Between a drone's rear fuel tank and its parachute bay stands one cross frame. Measured from the middle plane and the ground line, four 25 mm square longerons run through it at ±165, heights 342.5 and 657.5. Looms pass 50 to 113 mm out on each side and an 8 mm hose in the middle, all at 662. At launch the tank presses aft with 1.4 kN on two rubber buffers, 30 wide and 160 high, centred at ±185, height 470. A 0.6 kg pump hangs on the aft face by M5 bolts at +10 and +134, height 450. A thrust plate's tenon, 70 × 6 mm, enters at 327 and pushes up with 7 kN. The shell is 504 wide inside with its floor at 272, and the wing passes over at 738. Build 40 a year.

Nothing here needs metal. The loads are moderate, and what counts is glue area round the longerons and a broad edge for the tenon. I laser-cut the frame from 12 mm plywood, sand the char off every edge that takes glue, and seal the rest with two coats of epoxy varnish, since bare plywood beside a tank soaks up petrol and damp.

The tenon's slot has 12 mm round reliefs at its corners, which leave 54 mm of straight edge. The 7 kN then press with 7,000/(54 × 12) = 11 MPa, which birch plywood bears in its plane. The longeron holes have 0.15 mm all round for glue.

The looms get two slots of 84 × 26 and the hose a 24 mm hole between them. One window, 130 × 240, lightens the side away from the pump and stops short of the buffers, so they bear on solid wood. The top is cut level at 692, well under the wing.

CAD program (build123d, mm):

```python
"""Tank frame, lying flat: x to the right from the middle plane, y up from the ground line, z aft from the frame's front face."""

import math
from bisect import bisect
from functools import cache
from build123d import *

BOND = 0.15
SIDES = (-1, 1)  # left, right
CLEAR = {3: 3.4, 4: 4.5, 5: 5.5, 6: 6.6, 8: 9, 10: 11, 12: 13}
SHELL = 3
PARTING, SHELL_DRAFT = 435, 0.045
POD_ROWS = [  # x, half width, bottom, top, widest line, fullness above and below it
    (0, 0, PARTING, PARTING, PARTING, 2, 2), (50, 104, 348, 560, PARTING, 2.1, 2.2), (120, 154, 308, 620, PARTING, 2.2, 2.3),
    (250, 203, 277, 682, PARTING, 2.3, 2.7), (400, 232, 264, 721, PARTING, 2.5, 3), (600, 250, 259, 749, PARTING, 2.6, 3.2),
    (900, 255, 259, 762, PARTING, 2.6, 3.3), (1500, 255, 263, 764, PARTING, 2.6, 3.3), (1900, 255, 264, 778, PARTING, 2.6, 3.3),
    (2260, 255, 270, 802, PARTING, 2.6, 3.2), (2560, 253, 286, 808, PARTING, 2.6, 3.1), (2750, 246, 318, 806, 470, 2.5, 2.8),
    (2950, 217, 375, 784, 535, 2.3, 2.4), (3110, 163, 442, 748, 585, 2.1, 2.1), (3180, 134, 470, 730, 598, 2, 2)]
JOINT_X = 1315
COWL_X = 2560
HOOD_Z = 515
HOOD_RISE = [(100, 0), (200, 1), (400, 12), (700, 35), (990, 36), (1100, 36)]  # the rear lip stands off as an air outlet
WING_OPENING = [(1495, 120), (1560, 172), (1700, 192), (1950, 192), (2263, 180)]
FRAME_T = 5
PLY_T = 12
MAIN_FRAME_X = 1690
SADDLE_TOP = 692  # of the frames under the wing
LONGERON = 25
LONGERON_Y = 165
UPPER_Z = 657.5
LOWER_Z = 342.5
LOOM_Y, LOOM_Z, LOOM_HOLE = 80, 662, (84, 26)
BUSHING_D = 24
THRUST_PLATE_T, THRUST_TENON = 6, 70
PUMP_AT, PUMP = (72, 450), (100, 160, 68)
SKID_ROOT = (1005, 240, 298)
SKID_STAY = (1672, 27, 247)
STRUT_TOP_Y = 282
STRUT_TOP_Z = 590
SADDLE_BACK = 38


def polar(radius, degrees):
    return radius * math.cos(math.radians(degrees)), radius * math.sin(math.radians(degrees))


def flowing(rows, x):
    """The row at x, on curves through the given rows that never overshoot."""
    rates = [[(v - u) / (b[0] - a[0]) for u, v in zip(a[1:], b[1:])] for a, b in zip(rows, rows[1:])]
    slopes = [rates[0], *([2 * p * q / (p + q) if p * q > 0 else 0 for p, q in zip(a, b)] for a, b in zip(rates, rates[1:])), rates[-1]]
    k = min(max(bisect([r[0] for r in rows], x) - 1, 0), len(rows) - 2)
    h = rows[k + 1][0] - rows[k][0]
    t = (x - rows[k][0]) / h
    return [(1 + 2 * t) * (1 - t) ** 2 * a + t * (1 - t) ** 2 * h * p + t * t * (3 - 2 * t) * b + t * t * (t - 1) * h * q
            for a, b, p, q in zip(rows[k][1:], rows[k + 1][1:], slopes[k], slopes[k + 1])]


def oval(degrees, fullness):
    c, s = polar(1, degrees)
    reach = (abs(c) ** fullness + abs(s) ** fullness) ** (-1 / fullness)
    return c * reach, s * reach


def curve(points):
    return Edge.make_spline([Vector(p) for p in points], parameters=list(range(len(points))))


NOSE_ROWS = [(math.sqrt(r[0]), *r[1:]) for r in POD_ROWS]  # over the root of x, which rounds the nose


@cache
def pod_row(x):
    return flowing(NOSE_ROWS, math.sqrt(x))


def pod_surface(x, angle, hood=False):
    half, bottom, top, mid, above, below = pod_row(x)
    upper = math.sin(math.radians(angle)) > 0
    c, s = oval(angle, above if upper else below)
    z = mid + s * (top - mid if upper else mid - bottom)
    shoulder = HOOD_Z + 70
    if hood and z > shoulder:
        z += flowing(HOOD_RISE, x)[0] * ((z - shoulder) / (top - shoulder)) ** 2
    draft = SHELL_DRAFT * abs(z - mid) * math.exp(-abs(z - mid) / 100) * min(max((COWL_X - x) / 80, 0), 1) ** 2  # beside the parting line
    return Vector(x, c * (half - draft * half / POD_ROWS[6][1]), z)


def pod_normal(x, angle, hood=False):
    along = pod_surface(x + 0.2, angle, hood) - pod_surface(x - 0.2, angle, hood)
    return (pod_surface(x, angle + 0.01, hood) - pod_surface(x, angle - 0.01, hood)).cross(along).normalized()


def pod_point(x, angle, off=0.0, hood=False):
    """The point of the section at x on the surface that lies off outside the pod's; angle 0 is the right side, 90 the top."""
    n = pod_normal(x, angle, hood)
    return pod_surface(x, angle, hood) + Vector(0, n.Y, n.Z) * (off / (1 - n.X ** 2))


def pod_arc(x, start, off, hood=False):
    points = [pod_point(x, start + k * 7.5, off, hood) for k in range(25)]
    for k in (0, -1):
        points[k] = Vector(x, points[k].Y, pod_row(x)[3]) if start % 180 == 0 else Vector(x, 0, points[k].Z)
    return points


THRUST_PLATE_Z = LOWER_Z - LONGERON / 2 - THRUST_PLATE_T


def sided(point, side):
    point = Vector(point)
    return Vector(point.X, side * point.Y, point.Z)


SKID_AXIS = (Vector(SKID_STAY) - Vector(SKID_ROOT)).normalized()


def in_skid_plane(y, z):
    """The point at y and z in the plane in which stay and strut swing."""
    x0, y0, z0 = SKID_STAY
    return Vector(x0 - (SKID_AXIS.Y * (y - y0) + SKID_AXIS.Z * (z - z0)) / SKID_AXIS.X, y, z)


STRUT_TOP = in_skid_plane(STRUT_TOP_Y, STRUT_TOP_Z)
STRUT_BEAM = sided(STRUT_TOP, 0)
STRUT_FRAME_X = STRUT_BEAM.X + SADDLE_BACK
PUMP_BOLTS = [(PUMP_AT[0] + s * (PUMP[0] / 2 + 12), PUMP_AT[1]) for s in SIDES]
TANK_BAY = MAIN_FRAME_X - JOINT_X - PLY_T / 2
TANK_FRAME_X = STRUT_FRAME_X + FRAME_T + TANK_BAY
LONGERONS = [(s * LONGERON_Y, z) for s in SIDES for z in (LOWER_Z, UPPER_Z)]


def frame_outline(x, thickness, off=-SHELL - BOND):
    middle = Vector(0, 0, pod_row(x)[3])
    arcs = [[min(pair, key=lambda p: math.hypot(p.Y, p.Z - middle.Z)) for pair in zip(pod_arc(x, start, off), pod_arc(x + thickness, start, off))] for start in (0, 180)]
    arcs[1][0], arcs[1][-1] = arcs[0][-1], arcs[0][0]
    return Face(Wire([curve([(p.Y, p.Z) for p in arc]) for arc in arcs]))


FUEL_WAY = (0, LOOM_Z, BUSHING_D)
x = TANK_FRAME_X
thickness = PLY_T
windows = [(-85, 495, 130, 240, 50)]
holes = [FUEL_WAY, *((y, z, CLEAR[5]) for y, z in PUMP_BOLTS)]
passed = True
mortise = True

with BuildPart() as part:
    with BuildSketch():
        add(frame_outline(x, thickness))
        if WING_OPENING[0][0] < x < WING_OPENING[-1][0]:
            with Locations((0, SADDLE_TOP + 100)):
                Rectangle(600, 200, mode=Mode.SUBTRACT)
        for y, z, w, h, r in windows:
            with Locations((y, z)):
                RectangleRounded(w, h, r, mode=Mode.SUBTRACT)
        if mortise:
            with Locations((0, THRUST_PLATE_Z + THRUST_PLATE_T / 2)):
                Rectangle(THRUST_TENON + 2 * BOND, THRUST_PLATE_T + 2 * BOND, mode=Mode.SUBTRACT)
                with GridLocations(THRUST_TENON - 6, 0, 2, 1):  # its corners are relieved
                    Circle(PLY_T / 2, mode=Mode.SUBTRACT)
        if passed:
            with Locations(LONGERONS):
                Rectangle(LONGERON + 2 * BOND, LONGERON + 2 * BOND, mode=Mode.SUBTRACT)
            with Locations((-LOOM_Y, LOOM_Z), (LOOM_Y, LOOM_Z)):
                SlotOverall(*LOOM_HOLE, mode=Mode.SUBTRACT)
        for y, z, d in holes:
            with Locations((y, z)):
                Circle(d / 2, mode=Mode.SUBTRACT)
    extrude(amount=thickness)

result = part.part
```
